A row of four battery blocks, 140 kg together, must not jump in its tray when a rail cart crosses a rail joint; this part lies across the row and holds it down. Two M10 bolts, 405 mm each side of the row's middle and on its centre line, pull it down onto rigid spacers. Its underside then stands 7 mm above the blocks, with a soft pad pressed between. The blocks' lifting handles leave 45 mm free on either side of the centre line, and a hatch's ribs pass 72 mm above the blocks. Allow for a net upward push of 0.7 kN along the row. Forty are needed a year.

The bolts are 810 mm apart, so the part is a slender beam: 0.7 kN x 0.81 m/8 = 71 N m. A flat strip that fits between the handles would bend easily, but an angle has an upright leg to stiffen it. With nothing to keep it from bending sideways too, a 40 x 40 x 5 mm angle sees about 47 MPa at the upright leg's tip, a fifth of S235's yield stress.

The flat leg presses on the pad. The upright leg ends 47 mm above the blocks, well below the hatch's ribs. The 11 mm bolt holes sit 23 mm from the angle's heel. That leaves about 9 mm between the bolt's head and the upright leg for a socket, and puts the angle from 23 mm on one side of the centre line to 17 mm on the other, clear of the handles.

At 850 mm long, it has 20 mm of metal beyond each hole's centre. It is stock S235 angle, sawn, drilled and painted.

CAD program (build123d, mm):

```python
"""Battery clamp. x = 0 is the row's middle, y = 0 the angle's heel, 23 mm from the row's centre line, and z = 0 its underside, 7 mm above the blocks."""

import math
from build123d import *

CLAMP_X, CLAMP_W, CLAMP_T, CLAMP_L = 405, 40, 5, 850
CLEARANCE = {3: 3.4, 4: 4.5, 5: 5.5, 6: 6.6, 8: 9, 10: 11, 12: 13.5, 16: 17.5, 20: 22}
CUT = Mode.SUBTRACT


def corner_arc(a, b, c, radius):
    """Start, middle and end of the arc that rounds the corner at b."""
    u, v = (a - b).normalized(), (c - b).normalized()
    half = math.radians(u.get_angle(v)) / 2
    back = radius / math.tan(half)
    return b + u * back, b + (u + v).normalized() * (radius / math.sin(half) - radius), b + v * back


def outline(corners, plane=Plane.XY):
    """A face through corners (x, y) or (x, y, radius)."""
    points = [Vector(*c[:2]) for c in corners]
    runs = [corner_arc(points[k - 1], p, points[(k + 1) % len(points)], c[2]) if c[2:] and c[2] else (p,)
            for k, (p, c) in enumerate(zip(points, corners))]
    edges = []
    for run, following in zip(runs, runs[1:] + runs[:1]):
        if len(run) == 3:
            edges.append(Edge.make_three_point_arc(*run))
        if (following[0] - run[-1]).length > 1e-6:
            edges.append(Edge.make_line(run[-1], following[0]))
    return plane.location * Face(Wire(edges))


def pins(d, places, zs, mode=Mode.ADD):
    """Upright cylinders, or holes, at places (x, y)."""
    with Locations(*[(x, y, zs[0]) for x, y in places]):
        Cylinder(d / 2, zs[1] - zs[0], align=(Align.CENTER, Align.CENTER, Align.MIN), mode=mode)


CLAMP_HOLE_Y = 23

with BuildPart() as clamp:
    section = [(0, 0), (CLAMP_W, 0), (CLAMP_W, CLAMP_T), (CLAMP_T, CLAMP_T), (CLAMP_T, CLAMP_W), (0, CLAMP_W)]
    extrude(outline(section, Plane.YZ), CLAMP_L / 2, both=True)
    pins(CLEARANCE[10], [(s * CLAMP_X, CLAMP_HOLE_Y) for s in (-1, 1)], (0, CLAMP_T), CUT)

result = clamp.part
```
